- Upper half of a clamp that holds a corrugated hose against a robot's moving link. The lower half reaches up to the hose's axis.
- Datum: the hose's axis, which lies in the parting plane.
- Hose: 70 mm outside, 64 mm at the root of its corrugations. A 3 mm wide edge fits between two of them.
- Two M8 cap screws, 48 mm to each side, run square to the parting plane. The undersides of their heads lie 14 mm above it. Each screw runs in a steel sleeve, 10 mm outside, that takes its preload.
- The lower half is 30 mm wide along the hose and 116 mm long across it.
- Load: about 50 N of hose weight along the hose, in either direction.
- Indoors; 120 a year.

The cap must stop the hose from creeping without crushing it. Its bore is 70 mm, with a 3 mm rib at 64 mm in the middle that lies in one corrugation. The half rib has about 316 mm² of face, so even the full 50 N gives 0.16 MPa. Grip does not depend on squeezing.

Round the hose the cap is a half ring of 102 mm outside diameter, 16 mm thick and 30 mm wide like its partner. Two rounded ears, 14 mm thick, reach to 58 mm. Their 10.3 mm holes pass the sleeves, which carry the screws' load past the plastic. Pockets of 16 mm diameter are cut down the ring's flanks, so the 13 mm heads reach the ears. About 7 mm of wall is left between pocket and hose.

At 120 a year a mould would not pay, so it is laser-sintered in PA12, which is tough. The ring's outer edges have 3 mm chamfers.

The part in OpenSCAD (millimetres):

```openscad
// Slim clamp cap. z = 0 is the foot of the lower half, 42 mm under the hose's axis, which runs along y.

$fn = 96;
ROUND_FN = 240;  // for the ring and the hose's bore

HOSE_D = 70;
HOSE_ROOT = 64;
CLAMP_RIB = 3;
CLAMP_UP = 42;
CLAMP_D = 102;
CLAMP_EDGE = 3;
CLAMP_L = 116;
CLAMP_SCREWS = [[48, 0], [-48, 0]];
CLAMP_EAR = 14;
SLIM = 30;
SLEEVE_WALL = 1;
SLEEVE_PLAY = 0.3;
SCREW_D = 8;
SLEEVE_HOLE = SCREW_D + 2 * SLEEVE_WALL + SLEEVE_PLAY;
HEAD_D = 16;
SCREW_TOP = 100;

width = SLIM;

// Puts a part's z along the hose, toward -Y.
module along_hose() {
    translate([0, 0, CLAMP_UP])
        rotate([90, 0, 0])
            children();
}

// A rod with both of its rims chamfered.
module rod(d, length, edge) {
    r = d / 2;
    h = length / 2;
    rotate_extrude($fn = ROUND_FN)
        polygon([
            [0, -h], [r - edge, -h], [r, -h + edge],
            [r, h - edge], [r - edge, h], [0, h]
        ]);
}

module slot(length, width) {
    hull()
        for (side = [-1, 1])
            translate([side * (length - width) / 2, 0])
                circle(d = width);
}

// The hose's bore, with a rib left standing in the middle.
module hose_bore() {
    cylinder(d = HOSE_ROOT, h = 2 * width, center = true, $fn = ROUND_FN);
    for (side = [0, 1])
        mirror([0, 0, side])
            translate([0, 0, CLAMP_RIB / 2])
                cylinder(d = HOSE_D, h = width - CLAMP_RIB / 2, $fn = ROUND_FN);
}

// Sleeve hole, with room for the screw's head above the ear.
module screw_hole() {
    translate([0, 0, -1])
        cylinder(d = SLEEVE_HOLE, h = SCREW_TOP + 1);
    translate([0, 0, CLAMP_UP + CLAMP_EAR])
        cylinder(d = HEAD_D, h = SCREW_TOP - CLAMP_UP - CLAMP_EAR);
}

difference() {
    union() {
        along_hose()
            rod(CLAMP_D, width, CLAMP_EDGE);
        linear_extrude(CLAMP_UP + CLAMP_EAR)
            slot(CLAMP_L, width);
    }

    along_hose()
        hose_bore();

    for (p = CLAMP_SCREWS)
        translate(p)
            screw_hole();

    // everything under the hose's axis
    translate([0, 0, CLAMP_UP - CLAMP_D / 2])
        cube([CLAMP_L + 2, width + 2, CLAMP_D], center = true);
}
```
